- Keeps rain and spray out of the joint between a removable lid and the flat roof of an outdoor aircraft.
- Lid: an octagon, 196 mm across flats with 38 mm corner cuts. Its flat underside reaches from 96 to 100.5 mm from the centre.
- Hard feet on the lid hold that underside 1 mm above the roof. They are 6.4 mm across and stand 104 mm out, 59 mm either side of each centreline.
- Roof: flat metal, with an octagonal hatch 170 mm across flats.
- The lid comes off for service, and the seal must stay with it.
- 400 a year.

The feet fix the gap at 1 mm, so a soft strip only has to fill it. Foam 1.5 mm thick is squeezed by a third, and the screws can't crush it further.

I die-cut it as one closed octagonal ring, so there is no joint to leak. It is glued to the lid and lifts off with it.

The outer edge matches the lid at 100.5 mm. The feet begin at 100.8 mm, so the ring passes inside them without a single screw hole.

The inner edge lies at 95 mm, 1 mm past the lid's own face. This makes the band 5.5 mm wide and still keeps it 10 mm clear of the hatch.

The model, in CadQuery:

```python
"""Canopy gasket."""

from math import sqrt
import cadquery as cq

CANOPY_HALF = 98
CANOPY_CUT = 38
CANOPY_WALL = 2
CANOPY_LIP = 2.5
CANOPY_EDGE = 3
GASKET = 1.5


def octagon(width, cut, edge, thickness):
    return (
        cq.Workplane("XY")
        .rect(width, width)
        .extrude(thickness)
        .edges("|Z")
        .chamfer(cut)
        .edges("|Z")
        .fillet(edge)
    )


def canopy_rim(out):
    return octagon(
        2 * (CANOPY_HALF + out),
        CANOPY_CUT + out * (2 - sqrt(2)),
        CANOPY_EDGE + max(out, 0),
        GASKET,
    )


result = canopy_rim(CANOPY_LIP).cut(canopy_rim(-CANOPY_WALL - 1))
```
